Two flat arms, 41 mm apart inside and 14 mm high, move up and down together and press on reagent dispensers. This part joins their front ends and holds the rubber tip. Datum is the tip's axis at the arms' mid-height. Each arm has two holes for M3 screws, 4.5 mm before and behind that axis. The tip has an M5 stud 5 mm long and points down. The press is 34 N, straight up through the tip, several hundred times a day. A hood encloses the place: its inner faces are 11 mm ahead of the axis and 25 mm to either side. The air is dry, with occasional drips. 200 are made yearly.

Strength hardly matters: 34 N in the middle of a 41 mm span gives 350 N mm, about 1 N/mm² beside the tip's hole. Threads and neighbours set the sizes.

The block is 41 mm wide to fill the gap between the arms and 14 mm high to match them. It is 16 mm long, so the M3 threads at 9 mm pitch keep 2 mm of metal to each end, and its front face stays 3 mm from the hood. Two screws per side keep the block from turning on the arms when the tip lands off centre.

I mill it from aluminium 6061-T6. It weighs about 24 g, which keeps the moving mass low, and holds 6 mm deep M3 threads. The M5 hole goes right through, so it is tapped in one pass and no chips stay under the stud. Tumbling breaks the edges and anodising stops the drips from staining it.

The part in FreeCAD (millimetres):

```python
"""Hammer block."""

import FreeCAD as App
import Part
from FreeCAD import Vector
from math import radians, tan

HAMMER_BLOCK = (41, 16, 14)
HAMMER_HOLE = 4.5


def pair_of(spacing, about=(0, 0)):
    return [(about[0] + x * spacing / 2, about[1]) for x in (-1, 1)]


def holes(shape, d, points, start, end):
    """Round holes along x, at points (y, z)."""
    way = Vector(1 if end > start else -1, 0, 0)
    for y, z in points:
        shape = shape.cut(Part.makeCylinder(d / 2, abs(end - start), Vector(start, y, z), way))
    return shape


def drilled(shape, d, points, start, end):
    """Blind holes that end in the point of a 140 degree drill."""
    shape = holes(shape, d, points, start, end)
    way = Vector(1 if end > start else -1, 0, 0)
    for y, z in points:
        shape = shape.cut(Part.makeCone(d / 2, 0, d / 2 * tan(radians(20)), Vector(end, y, z), way))
    return shape


COARSE = {3: 0.5, 4: 0.7, 5: 0.8, 6: 1.0}


def tapped(shape, d, points, start, end):
    """Blind threads, with the core hole three pitches deeper."""
    shape = holes(shape, d, points, start, end)
    return drilled(shape, d - COARSE[d], points, end, end + (3 if end > start else -3) * COARSE[d])


w, d, h = HAMMER_BLOCK
cross = Part.makeBox(w, d, h, Vector(-w / 2, -d / 2, -h / 2))
cross = cross.cut(Part.makeCylinder(5 / 2, h, Vector(0, 0, -h / 2)))
for side in (-1, 1):
    cross = tapped(cross, 3, pair_of(2 * HAMMER_HOLE), side * w / 2, side * (w / 2 - 6))

result = cross
Part.show(result)
```
